In a robot's wrist, a hollow pinion drives a 24-tooth mitre gear, module 2.5, face 10 mm, at right angles. All positions are in mm from the point where the two axes cross. The pinion runs in two 30 × 47 × 9 bearings at 44 and 137, with a 30 mm lip seal at 149 to 156. Through it goes another shaft, 15 mm thick as far as 40 and 13 mm beyond, on bearings 32 × 9 at 30 and 21 × 5 at 177, with a 21 × 5 seal at 185. A coupling with an internal spline of 53 teeth, module 0.5, waits at 169 to 190, and the pinion must plug into it. The teeth turn in a 67 mm bay. Torque is 35 N m at most, speed 1,670 rpm, in grease; 1,200 a year.

Cutting the gear on its own shaft saves a joint where the inner bearing leaves little room. It is turned from 16MnCr5, the mitre teeth are milled and the spline is hobbed. All but the spline is case hardened, and the seats are ground.

The heel is about 63.5 mm across, inside the 67 mm bay. A 38 mm shoulder meets the front bearing. Between the bearings the shaft drops to 29.6 mm, so the front bearing slides over without a long press. A circlip groove at 146.5 mm leaves 0.5 mm for a shim that takes up end float.

The 17 mm bore clears the inner shaft by 2 mm. At the tail it opens to 21 mm for bearing and seal, which leaves about 2 mm of wall under the spline; 35 N m gives 21 MPa there. A 25 mm neck ahead of the spline lets the hob run out.

CAD program (CadQuery, mm):

```python
"""Bend pinion."""

import math
import cadquery as cq

LEAD_IN = 0.5
TIGHT = 0.01  # on a shaft under a bearing: m5
SNUG = 0.01  # off the seat of a pressed outer ring: M6
SHIM = 0.5
CIRCLIP = (28.6, 1.6)  # DIN 471: groove, its width
BEARING = (30, 47, 9)  # 6906
MITRE_MODULE, MITRE_TEETH, MITRE_FACE, MITRE_BACK, MITRE_THIN = 2.5, 24, 10, 40, 0.025
MITRE_ROOT = 0.7
SPLINE_MODULE, SPLINE_TEETH, SPLINE_Z0, SPLINE_Z1, SPLINE_THIN = 0.5, 53, 166, 190, 0.06
B_REAR_BEARING, T_REAR_BEARING = 137, 177

spline_tip = SPLINE_MODULE * (SPLINE_TEETH + 2)
cone_distance = MITRE_MODULE * MITRE_TEETH / math.sqrt(2)


def flank(module, teeth, thin, count=5):
    """Points (radius, half the gap's angle) up one involute flank, from the root to the tip."""
    pitch = module * teeth / 2
    base, root, top = pitch * math.cos(math.radians(20)), pitch - 1.25 * module, pitch + module

    def involute(radius):
        angle = math.acos(min(base / radius, 1))
        return math.tan(angle) - angle

    low = max(base, root)
    radii = [low + (top - low) * (k / (count - 1)) ** 1.5 for k in range(count)]
    return [(r, (math.pi / 2 + thin) * module / (2 * pitch) + involute(r) - involute(pitch)) for r in [root] * (root < base) + radii]


def tooth_gaps():
    """What the hob takes away."""
    (root, a0), (mid, a1), (top, a2) = flank(SPLINE_MODULE, SPLINE_TEETH, SPLINE_THIN)[::2]
    step = 2 * math.pi / SPLINE_TEETH

    def at(radius, angle):
        return radius * math.cos(angle), radius * math.sin(angle)

    gaps = cq.Workplane("XY", origin=(0, 0, SPLINE_Z0)).circle(spline_tip / 2 + 1)
    gaps = gaps.moveTo(*at(root, -0.5 * step + a0))
    for k in range(SPLINE_TEETH):
        before, after = (k - 0.5) * step, (k + 0.5) * step
        gaps = (
            gaps.threePointArc(at(mid, before + a1), at(top, before + a2))
            .lineTo(*at(top, after - a2))
            .threePointArc(at(mid, after - a1), at(root, after - a0))
            .lineTo(*at(root, after + a0))
        )
    return gaps.close().extrude(SPLINE_Z1 - SPLINE_Z0)


def mitre_gap():
    """Half of one tooth gap on the back cone, as (across, above the pitch line), from the edge of the root's flat to past the tip."""
    virtual = MITRE_TEETH * math.sqrt(2)
    side = [(r * math.sin(a), r * math.cos(a) - MITRE_MODULE * virtual / 2) for r, a in flank(MITRE_MODULE, virtual, MITRE_THIN)[-5:]]
    (x0, y0), floor, (x1, y1) = side[0], -1.25 * MITRE_MODULE, side[-1]
    return [(x0 - MITRE_ROOT, floor), (x0, min(floor + MITRE_ROOT, y0 - 0.05)), *side, (x1 + 0.7, y1 + 1)]


def gap_section(share):
    """The outline of a tooth gap at a share of the cone distance from the apex."""
    right = [(x * share, y * share) for x, y in mitre_gap()]
    left = [(-x, y) for x, y in right]
    along = cone_distance * share / math.sqrt(2)
    return (
        cq.Workplane(cq.Plane(origin=(along, 0, along), xDir=(0, 1, 0), normal=(-1, 0, -1)))
        .moveTo(*left[0])
        .lineTo(*right[0])
        .radiusArc(right[1], -MITRE_ROOT * share)
        .lineTo(*right[2])
        .threePointArc(right[4], right[6])
        .lineTo(*right[7])
        .lineTo(*left[7])
        .lineTo(*left[6])
        .threePointArc(left[4], left[2])
        .lineTo(*left[1])
        .radiusArc(left[0], -MITRE_ROOT * share)
        .close()
        .val()
    )


def mitre_gaps():
    """The gaps of a straight mitre gear with a tooth on +x; the flanks run to the apex."""
    shares = (1 - (MITRE_FACE + 1.5) / cone_distance, 1 + 1.5 / cone_distance)
    gap = cq.Solid.makeLoft([gap_section(share) for share in shares], True)
    return cq.Workplane("XY").newObject(
        [gap.rotate(cq.Vector(0, 0, 0), cq.Vector(0, 0, 1), (k + 0.5) * 360 / MITRE_TEETH) for k in range(MITRE_TEETH)]
    )


# The turned blank: toe, face cone and back cone, then the shank
heel, rise = MITRE_MODULE * MITRE_TEETH / 2, MITRE_MODULE / math.sqrt(2)
toe = 1 - MITRE_FACE / cone_distance
front = 29
seat = BEARING[0] + TIGHT
groove = B_REAR_BEARING + BEARING[2] + SHIM
outer_ring = 32 - SNUG
rear_ring = 21 - SNUG

# (diameter, z), up the outside
outside = [
    (2 * toe * (heel + rise), toe * (heel - rise)),
    (2 * (heel + rise), heel - rise),
    (2 * (2 * heel - MITRE_BACK), MITRE_BACK),
    (38, MITRE_BACK),
    (38, 44 - LEAD_IN),
    (38 - 2 * LEAD_IN, 44),
    (seat, 44),
    (seat, 53),
    (29.6, 54),
    (29.6, B_REAR_BEARING - 1),
    (seat, B_REAR_BEARING),
    (seat, groove),
    (CIRCLIP[0], groove),
    (CIRCLIP[0], groove + CIRCLIP[1]),
    (seat, groove + CIRCLIP[1]),
    (seat, 157),
    (25, 162),
    (25, SPLINE_Z0),
    (spline_tip, 169),
    (spline_tip, SPLINE_Z1 - LEAD_IN),
    (spline_tip - 2 * LEAD_IN, SPLINE_Z1),
]
# and down the bore
inside = [
    (rear_ring + 2 * LEAD_IN, SPLINE_Z1),
    (rear_ring, SPLINE_Z1 - LEAD_IN),
    (rear_ring, T_REAR_BEARING),
    (17 + 2 * LEAD_IN, T_REAR_BEARING),
    (17, T_REAR_BEARING - LEAD_IN),
    (17, 40 + LEAD_IN),
    (17 + 2 * LEAD_IN, 40),
    (26, 40),
    (26, 39 + LEAD_IN),
    (26 + 2 * LEAD_IN, 39),
    (outer_ring, 39),
    (outer_ring, front),
    (2 * (2 * toe * heel - front) - 0.6, front),
    (2 * toe * (heel + rise) - 0.6, toe * (heel - rise)),
]

pinion = (
    cq.Workplane("XZ")
    .polyline([(d / 2, z) for d, z in outside + inside])
    .close()
    .revolve(360, (0, 0, 0), (0, 1, 0))
    .cut(mitre_gaps())
    .cut(tooth_gaps())
)

result = pinion
```
